- Job: closes the battery bay of a cargo drone. It comes off at every battery change, by hand, outdoors in salt rain.
- Datum: centre of the floor of the well it lies in; x right, y forward, z square to the floor.
- Well: 190 × 370 mm, corners R 30, with a 12 mm ledge all round.
- Seal on the ledge: foam band 5 mm wide and 3 mm thick, to be held at 2 mm; it pushes back with about 80 N.
- M3 threads in the ledge at (±88.5, −45), (±88.5, 85) and (±45, 178.5), for captive thumb screws with 11 mm knobs and 5.6 mm ferrules.
- Two slots under the aft edge, 21 mm wide, centred at x ±50, reaching to y −188.5 and up to z 4.7.
- The well's sides are open at y 145 to 185, and the hull outside them is cut down to z −8.
- The battery's handle rises to z 11. The outer face must meet the surrounding deck.
- 40 a year.

The cover must press evenly on soft foam and yet open without tools. Its shape follows a curved deck, so at 40 a year I print it in PA12 and paint it.

The skin is 1.7 mm thick measured upright, about 1.5 mm square to its steepest slopes, and crowned by up to 30 mm, which clears the handle and stiffens it. A rim 11.4 mm wide stands on the foam. At each screw a 6 mm stop reaches the well's floor, so the foam ends at 2 mm however hard the knob is turned.

Two tongues, 20 mm wide and 2.5 mm thick, enter the aft slots and hold that edge, which leaves six screws for the sides and front. The knobs' seats lie at z 11, with the ferrules bonded into them: about 2 mm deep in 12.6 mm wells at y −45, but about 1 mm proud of the skin at y 85 and 3 mm proud at the front.

At each open front corner an ear stands about 13 mm past the edge, 3 mm thick, for a finger to lift. A gap of 0.6 mm all round lets the cover drop in.

CAD program (CadQuery, mm):

```python
"""Top cover, drawn where it lies in the aircraft: the brief's datum is the plane COVER, at (0, -1, 62.3) and tipped 7 degrees nose down."""

import math
import cadquery as cq

M3_COARSE = 3.6
CAPTIVE, FERRULE_L = {3: (5.6, 11, 3), 4: (7.9, 14, 8)}, 2.5  # captive panel screws: the ferrule's shank, the knob, the ferrule's height; length of the shank
GLUE = 0.2  # on the diameter of bonded seats in metal; up to twice that in printed ones
HULL = [(-335, 60, 16, 26, 21, 3, 3), (-333, 84, 9, 33, 21, 3.5, 3.5), (-326, 99, -5, 43, 21, 4, 3.8), (-310, 110, -24, 59, 21, 4.5, 4),
        (-285, 117, -42, 77, 20, 5, 4.2), (-255, 121, -52, 90, 18, 5.5, 4.2), (-215, 124, -63, 95, 12, 6, 4.5), (-160, 130, -73, 94, 5, 6, 5.6),
        (-100, 132, -73, 88, 3, 6, 6.5), (0, 133, -73, 75, 1, 6, 7), (100, 132, -73, 60, -2, 6, 7), (200, 128, -73, 44, -6, 6, 6.5),
        (260, 116, -69, 32, -11, 5, 5.5), (300, 96, -56, 18, -15, 4, 4), (320, 68, -39, 4, -17, 3, 3),
        (326, 46, -28, -6, -17, 2.7, 2.7), (327.5, 30, -21, -13, -17, 2.5, 2.5)]  # the nose
WALL = 1.7
COVER = cq.Plane(cq.Location((0, -1, 62.3), (-7, 0, 0)))
COVER_SIZE = (190, 370, 30)  # width, length, corner radius
COVER_SCREWS, COVER_SEAT = [(side * x, y) for x, y in ((88.5, -45), (88.5, 85), (45, 178.5)) for side in (-1, 1)], 11  # captive, turned by hand
TONGUE, TONGUES = (20, 8, 1), [(-50, -184), (50, -184)]  # they hold the cover's aft edge down
NOTCH_Y = 165
EAR = (22, 24, 5)
EAR_Z = (5, 8)
DOME, DOME_HALF = [(-192, 0), (-180, 1), (-150, 15), (-100, 30), (-50, 28), (0, 23), (100, 13), (165, 1), (190, 0)], 91  # y, rise above the deck
LEDGE = 12
SEAM = 0.6
GASKET_SET = 2
LID_FOOT = 4.5
LID_STOP = 6


def posts(points, d, start, end, on=COVER):
    """Round bosses at points of a plane, between two heights over it."""
    return cq.Workplane(on).workplane(offset=start).pushPoints(points).circle(d / 2).extrude(end - start)


def pad(size, start, end, on=COVER, at=((0, 0),), grow=0):
    """A block with round corners (width, length, radius), grown all round, between two heights over a plane."""
    outline = (
        cq.Sketch()
        .push(at)
        .rect(size[0] + 2 * grow, size[1] + 2 * grow)
        .reset()
        .vertices()
        .fillet(max(size[2] + grow, 1))
        .reset()
    )
    return cq.Workplane(on).workplane(offset=start).placeSketch(outline).extrude(end - start)


def mirrored(points):
    return [(side * x, y) for side in (-1, 1) for x, y in points]


def faired(rows, count):
    """Rows at even steps, on curves that pass through the given ones and never overshoot them."""
    steps = [math.hypot(b[0] - a[0], max(abs(v - u) for u, v in zip(a[1:4], b[1:4]))) for a, b in zip(rows, rows[1:])]
    rates = [[(v - u) / h for u, v in zip(a, b)] for a, b, h in zip(rows, rows[1:], steps)]
    slopes = [rates[0], *([2 * p * q / (p + q) if p * q > 0 else 0 for p, q in zip(a, b)] for a, b in zip(rates, rates[1:])), rates[-1]]
    out = []
    for i in range(count):
        s, k = i * sum(steps) / (count - 1), 0
        while k < len(steps) - 1 and s > steps[k]:
            s, k = s - steps[k], k + 1
        t, h = s / steps[k], steps[k]
        out.append([(1 + 2 * t) * (1 - t) ** 2 * a + t * (1 - t) ** 2 * h * p + t * t * (3 - 2 * t) * b + t * t * (t - 1) * h * q
                    for a, b, p, q in zip(rows[k], rows[k + 1], slopes[k], slopes[k + 1])])
    return out


def hull_row(y):
    rows = faired(HULL, 200)
    a, b = next((a, b) for a, b in zip(rows, rows[1:]) if b[0] >= y)
    return [u + (v - u) * (y - a[0]) / (b[0] - a[0]) for u, v in zip(a, b)]


def dome(drop=0):
    """The deck with the dome on it, a little wider and longer than the cover."""
    sections, edge = [], 108
    for y, rise in faired(DOME, 20):
        _, half, _, deck, mid, power, _ = hull_row(y)
        crown = [(x, mid + (deck - mid) * (1 - abs(x / half) ** power) ** (1 / power) + rise * max(1 - (x / DOME_HALF) ** 2, 0) ** 1.6 - drop)
                 for x in range(-edge, edge + 1, 12)]
        section = (
            cq.Workplane("XZ", origin=(0, y, 0))
            .spline(crown, parameters=list(range(len(crown))))
            .lineTo(edge, 10)
            .lineTo(-edge, 10)
            .close()
        )
        sections.append(section.val())
    return cq.Workplane(obj=cq.Solid.makeLoft(sections))


def lid(skin, inside, on, size, screws):
    """A piece of the skin with a rim that stands on the gasket; at each screw a stop sets the squeeze."""
    hollow = (
        pad(size, LID_FOOT, 70, on=on, grow=-SEAM - WALL)
        .cut(posts(screws, 15, 0, 70, on=on))
        .union(pad(size, 0, LID_FOOT, on=on, grow=-LEDGE))
        .intersect(inside)
    )
    return (
        skin.intersect(pad(size, GASKET_SET, 70, on=on, grow=-SEAM))
        .cut(hollow)
        .union(posts(screws, LID_STOP, 0, LID_FOOT, on=on))
    )


result = (
    lid(dome(), dome(WALL), COVER, COVER_SIZE, COVER_SCREWS)
    .union(pad(TONGUE, GASKET_SET, LID_FOOT, at=TONGUES))
    .union(pad(EAR, *EAR_Z, at=mirrored([(COVER_SIZE[0] / 2 + 1, NOTCH_Y - 6)])))
    .union(posts(COVER_SCREWS, 10, GASKET_SET, COVER_SEAT))
    .cut(posts(COVER_SCREWS, 12.6, COVER_SEAT, 40))
    .cut(posts(COVER_SCREWS, CAPTIVE[3][0] + GLUE, COVER_SEAT - FERRULE_L, COVER_SEAT))
    .cut(posts(COVER_SCREWS, M3_COARSE, 0, COVER_SEAT))
)
```
